- Rigid outer forearm of a left-arm prosthesis. It joins limb socket to wrist and hides the battery. 300 a year, each to one wearer's measure.
- Datum: forearm axis, X = 0 at the wrist joint, negative towards the elbow; Y to the little finger; Z to the back of the hand.
- The outside mirrors the sound arm: 47 mm round at the wrist, 60 at X −100, 80 × 72 at X −222.
- Wrist collar: bonded spigot Ø41, X −12.5 to −40.5.
- Socket: slides in from the elbow. M4 screws at X −214.5, Y −29.5 and X −228.5, Y 10.5, on both faces, into bosses that end 3.5 under the shell's skin; a Ø20 bush at X −146, its axis from Y 2, Z 0, 24° from the little-finger side towards the palm face.
- Battery box: bolts on from the elbow side at X −84, two M3, 40.8 apart about Y 2. Leads pass it.
- Switch panel: 46 × 21 × 2.5, flat, palm face, X −66.5; M2 screws 38 apart; nuts behind fill 31 × 17.
- Loads: 50 N pull along X, or 20 N across at X +93; 1 m drop, sweat.

Every shell differs, so it is powder-printed in PA12 and painted, with no tool. The load is small: 20 N × 111 mm over the 47 mm nose, bored 41.35, gives about 0.5 MPa. The 3 mm wall is there for knocks, and the drop is to be tested.

The collar's bore is 0.35 mm over its spigot, which leaves room for glue. The battery box bolts to a cross-wall 4 mm thick but only 14 mm high, so leads pass above and below. Two 8 mm bosses on it take the M3 inserts.

The panel is flat and the arm is round. Over half its width, 10.5 mm, the skin drops about 2 mm, so the seat puts the panel's face 2.2 mm under the crown and its long edges don't stand proud. A 31.5 × 17.5 mm window clears the nuts. The M4 heads lie in shallow spot-faces. A 2.5 mm drain near the collar lets sweat out where it gathers when the arm hangs.

The part in FreeCAD (millimetres):

```python
"""Shell."""

import math
import FreeCAD as App
import Part
from FreeCAD import Vector

SHELL_ROWS = [(-252, -57, 39, 40), (-235, -49, 39, 38), (-222, -41, 39, 36), (-210, -34.5, 38.5, 34.5), (-200, -32, 37.5, 34),
              (-185, -31.5, 36.5, 33.5), (-150, -30.5, 35, 32), (-100, -28, 31.5, 29.5), (-50, -25.5, 28.5, 26.5), (-28, -25, 26.5, 25.5), (-22, -24.6, 25.3, 24.8), (-16, -23, 23, 23)]
SHELL_RIM = [(-209, None), (-213, -34), (-222, -35.5), (-233, -34), (-241, -29), (-245.5, -21), (-246, -13), (-243, -3), (-237, 9), (-229, 21), (-221, 32), (-216, None)]
SHELL_WALL = 3
SHELL_NOSE = -12.5
NOSE_D, NOSE_LENGTH, NOSE_BLEND = 47, 6, 1.8
SOCKET_ROWS = [(-266, -56, 18, 37), (-257, -54, 16, 34), (-248, -51, 20.5, 34.5), (-241, -47.5, 27, 34.5), (-235, -44.5, 32.5, 34.2), (-224, -37.8, 35.6, 32.6),
               (-210, -30.7, 35, 31), (-200, -28.4, 34, 30.3), (-185, -26, 31, 26.5), (-172, -23.5, 28.5, 23), (-160, -21.5, 26, 20.5),
               (-147, -18.5, 22.5, 18), (-139, -14.5, 18.5, 14.5), (-134, -9, 13, 9)]
SOCKET_SCREWS = [(-214.5, -29.5), (-228.5, 10.5)]
SOCKET_SCREW_SEAT = -0.4
SOCKET_JOINT = -3.5
PORT_X = -146
PORT_ANGLE = -24
PORT_BUSH_D = 20
BATTERY_Y = 2
BULKHEAD = (-84, -80)
BULKHEAD_WIDTH = 14
CRADLE_SCREWS = 20.4
DRAIN, DRAIN_D = (-43, -15), 2.5  # at the shell's low end, on the inner side
PANEL_AT = (-66.5, 1.5)
PANEL = (46, 21, 2.5)
PANEL_SUNK, PANEL_SCREWS, PANEL_WINDOW = 2.2, 19, (31.5, 17.5)
LOOSE = 0.35
COLLAR_END = -40.5
COLLAR_SPIGOT_D = 41


def bar(d, start, end):
    way = Vector(end) - Vector(start)
    return Part.makeCylinder(d / 2, way.Length, Vector(start), way)


def hole(body, d, start, end):
    return body.cut(bar(d, start, end))


def block(x, y, z):
    return Part.makeBox(x[1] - x[0], y[1] - y[0], z[1] - z[0], Vector(x[0], y[0], z[0]))


def running_length(points):
    """The length along the points, up to each of them."""
    run = [0.0]
    for a, b in zip(points, points[1:]):
        run.append(run[-1] + (b - a).Length)
    return run


def clamped_spline(points, start_way, end_way):
    """The cubic spline through evenly timed points, with the given derivatives at its ends."""
    last = len(points) - 1
    poles = [points[0], points[0] + start_way * (1 / 3), *points[1:-1], points[-1] - end_way * (1 / 3), points[-1]]
    for _ in range(40):
        for i in range(1, last):
            before = 1 / 4 if i == 1 else 1 / 6
            after = 1 / 4 if i == last - 1 else 1 / 6
            poles[i + 1] = (points[i] - poles[i] * before - poles[i + 2] * after) * (1 / (1 - before - after))
    curve = Part.BSplineCurve()
    curve.buildFromPolesMultsKnots(poles, [4] + [1] * (last - 1) + [4], [float(k) for k in range(last + 1)], False, 3)
    return curve


def oval(x, y0, y1, depth, fullness):
    """The outline across X at x, from y0 to y1 and depth to each side; fullness 2 is an ellipse."""
    y, half, edges = (y0 + y1) / 2, (y1 - y0) / 2, []
    for high in (depth, -depth):
        turns = [k * math.pi / 400 for k in range(401)]
        rise = [abs(math.sin(t)) ** (2 / fullness) if 0 < k < 400 else 0 for k, t in enumerate(turns)]
        fine = [Vector(x, y + half * math.copysign(abs(math.cos(t)) ** (2 / fullness), math.cos(t)), high * r) for t, r in zip(turns, rise)]
        run = running_length(fine)
        points = [fine[0]]
        for k in range(1, 12):
            s = run[-1] * k / 12
            i = sum(r <= s for r in run) - 1
            points.append(fine[i] + (fine[i + 1] - fine[i]) * ((s - run[i]) / (run[i + 1] - run[i])))
        points.append(fine[-1])
        way = Vector(0, 0, math.copysign(run[-1] / 12, high))
        edges.append(clamped_spline(points, way, way * -1).toShape())
    return Part.Wire(edges)


def row_at(rows, x):
    """The row at x, on curves through the given rows that never overshoot them."""
    rates = [[(v - u) / (b[0] - a[0]) for u, v in zip(a, b)] for a, b in zip(rows, rows[1:])]
    slopes = [rates[0], *([2 * p * q / (p + q) if p * q > 0 else 0 for p, q in zip(a, b)] for a, b in zip(rates, rates[1:])), rates[-1]]
    k = min(max(sum(r[0] <= x for r in rows) - 1, 0), len(rows) - 2)
    h = rows[k + 1][0] - rows[k][0]
    t = (x - rows[k][0]) / h
    return [(1 + 2 * t) * (1 - t) ** 2 * a + t * (1 - t) ** 2 * h * p + t * t * (3 - 2 * t) * b + t * t * (t - 1) * h * q
            for a, b, p, q in zip(rows[k], rows[k + 1], slopes[k], slopes[k + 1])]


def limb_fullness(x):
    """Round at the wrist, fuller over the elbow."""
    return 2 + 0.3 * min(-x / 200, 1) ** 2


def walled(rows, x, wall):
    """The row at x, less a wall that is measured square to the skin."""
    (_, y0, y1, depth), behind, ahead = row_at(rows, x), row_at(rows, x - 2), row_at(rows, x + 2)
    thick = [wall * math.hypot(1, (b - a) / 4) for a, b in zip(behind[1:], ahead[1:])]
    return x, y0 + thick[0], y1 - thick[1], depth - thick[2]


def limb(rows, start, end, wall=0.0, count=28):
    """A smooth body along X through the rows, or with wall the room inside it."""
    stations = [start + (end - start) * k / (count - 1) for k in range(count)]
    return Part.makeLoft([oval(*walled(rows, x, wall), limb_fullness(x)) for x in stations], True, False, False, 8)


def on_limb(rows, x, y):
    """The point of the limb's +Z side that lies at x, y."""
    _, y0, y1, depth = row_at(rows, x)
    n = limb_fullness(x)
    return Vector(x, y, depth * max(1 - abs((2 * y - y0 - y1) / (y1 - y0)) ** n, 0) ** (1 / n))


def lengthwise(origin, out):
    """The placement at origin with its z along out and its x along the limb."""
    return App.Placement(origin, App.Rotation(Vector(1, 0, 0), Vector(0, 0, 0), out, "ZXY"))


def limb_plane(rows, x, y, way):
    """The plane that touches the limb at x, y on its +Z side (way 1) or its -Z side (way -1)."""
    at = on_limb(rows, x, y)
    out = (on_limb(rows, x + 0.1, y) - at).cross(on_limb(rows, x, y + 0.1) - at)
    out.normalize()
    return lengthwise(Vector(at.x, at.y, way * at.z), Vector(out.x, out.y, way * out.z))


def rim_line(rows, rim, grow):
    """The closed trim line from its side view, the same on both sides; grow moves it out from the limb's middle."""
    half = [Vector(rim[0][0], row_at(rows, rim[0][0])[1], 0), *(on_limb(rows, *p) for p in rim[1:-1]), Vector(rim[-1][0], row_at(rows, rim[-1][0])[2], 0)]
    points = [*half, *(Vector(p.x, p.y, -p.z) for p in half[-2:0:-1])]
    run = running_length(points + points[:1])
    middles = [Vector(p.x, sum(row_at(rows, p.x)[1:3]) / 2, 0) for p in points]
    curve = Part.BSplineCurve()
    curve.interpolate(Points=[m + (p - m) * grow for p, m in zip(points, middles)], PeriodicFlag=True, Parameters=run)
    return curve


def trimmed(body, rows, rim):
    """What stays of a hollow limb when it is cut along its trim line, square to the wall."""
    band = rim_line(rows, rim, 0.7).makeRuledSurface(rim_line(rows, rim, 1.2)).toShape()
    halves = body.generalFuse([band])[0].Solids
    return max(halves, key=lambda s: s.BoundBox.XMax)


FAR = 60


def socket_screw_planes():
    return [limb_plane(SHELL_ROWS, *at, way) for way in (1, -1) for at in SOCKET_SCREWS]


def panel_plane():
    return limb_plane(SHELL_ROWS, *PANEL_AT, -1) * App.Placement(Vector(0, 0, -PANEL_SUNK), App.Rotation())


def port_plane():
    """On the shell's skin, square to the line from the socket's middle."""
    middle = Vector(PORT_X, sum(row_at(SOCKET_ROWS, PORT_X)[1:3]) / 2, 0)
    out = Vector(0, math.cos(math.radians(PORT_ANGLE)), math.sin(math.radians(PORT_ANGLE)))
    outline = oval(*row_at(SHELL_ROWS, PORT_X), limb_fullness(PORT_X))
    skin = Part.makeLine(middle, middle + out * FAR).distToShape(outline)[1][0][0]
    return lengthwise(skin, out)


def spot(plane, z, x=0):
    return plane.multVec(Vector(x, 0, z))


def slab(plane, length, width, corner, z0, z1):
    box = Part.makeBox(length, width, z1 - z0, Vector(-length / 2, -width / 2, z0))
    box = box.makeFillet(corner, [e for e in box.Edges if e.BoundBox.ZLength > 0.1])
    return box.transformed(plane.toMatrix())


def insert_seat(body, size, length, mouth, way):
    """The hole for a heat-set insert, with room under it for the screw's tip."""
    mouth, way = Vector(mouth), Vector(way)
    body = hole(body, size + 1, mouth, mouth + way * length)
    return hole(body, size + 0.3, mouth, mouth + way * (length + 1.6))


elbow, wrist, panel, drain = SHELL_ROWS[0][0] + 2, SHELL_ROWS[-1][0], panel_plane(), limb_plane(SHELL_ROWS, *DRAIN, -1)

room = limb(SHELL_ROWS, elbow - 1, COLLAR_END - 0.5, SHELL_WALL)
room = room.cut(block(BULKHEAD, (-FAR, FAR), (-BULKHEAD_WIDTH / 2, BULKHEAD_WIDTH / 2)))
for y in (BATTERY_Y - CRADLE_SCREWS, BATTERY_Y + CRADLE_SCREWS):
    room = hole(room, 8, (BULKHEAD[0], y, 0), (BULKHEAD[0] + 7, y, 0))
room = room.cut(slab(panel, PANEL[0] + 4, PANEL[1] + 4, 7, -PANEL[2] - 2, 5))
for x in (-PANEL_SCREWS, PANEL_SCREWS):
    room = hole(room, 6.5, spot(panel, 0, x), spot(panel, -PANEL[2] - 6.5, x))
for plane in socket_screw_planes():
    room = hole(room, 10, spot(plane, 0), spot(plane, SOCKET_JOINT))

nose = bar(NOSE_D, (SHELL_NOSE - NOSE_LENGTH, 0, 0), (SHELL_NOSE, 0, 0))
nose = nose.makeFillet(NOSE_BLEND, [e for e in nose.Edges if e.CenterOfMass.x > SHELL_NOSE - 0.1])

shell = trimmed(limb(SHELL_ROWS, elbow, wrist).cut(room), SHELL_ROWS, SHELL_RIM)
shell = shell.fuse(nose).removeSplitter()
shell = hole(shell, COLLAR_SPIGOT_D + LOOSE, (COLLAR_END - 1, 0, 0), (0, 0, 0))
for y in (BATTERY_Y - CRADLE_SCREWS, BATTERY_Y + CRADLE_SCREWS):
    shell = insert_seat(shell, 3, 4, (BULKHEAD[0], y, 0), (1, 0, 0))
shell = hole(shell, DRAIN_D, spot(drain, 1), spot(drain, -SHELL_WALL - 2))
shell = shell.cut(slab(panel, PANEL[0] + 0.6, PANEL[1] + 0.6, 5.3, -PANEL[2], 5))
shell = shell.cut(slab(panel, *PANEL_WINDOW, 3, -12, 0))
for x in (-PANEL_SCREWS, PANEL_SCREWS):
    shell = insert_seat(shell, 2, 3, spot(panel, -PANEL[2], x), panel.Rotation.multVec(Vector(0, 0, -1)))
for plane in socket_screw_planes():
    shell = hole(shell, 8.2, spot(plane, SOCKET_SCREW_SEAT), spot(plane, 3))
    shell = hole(shell, 4.5, spot(plane, -6), spot(plane, 3))
port = port_plane()
shell = hole(shell, PORT_BUSH_D + 2 * LOOSE, spot(port, -8), spot(port, 3))

result = shell.removeSplitter()
Part.show(result)
```
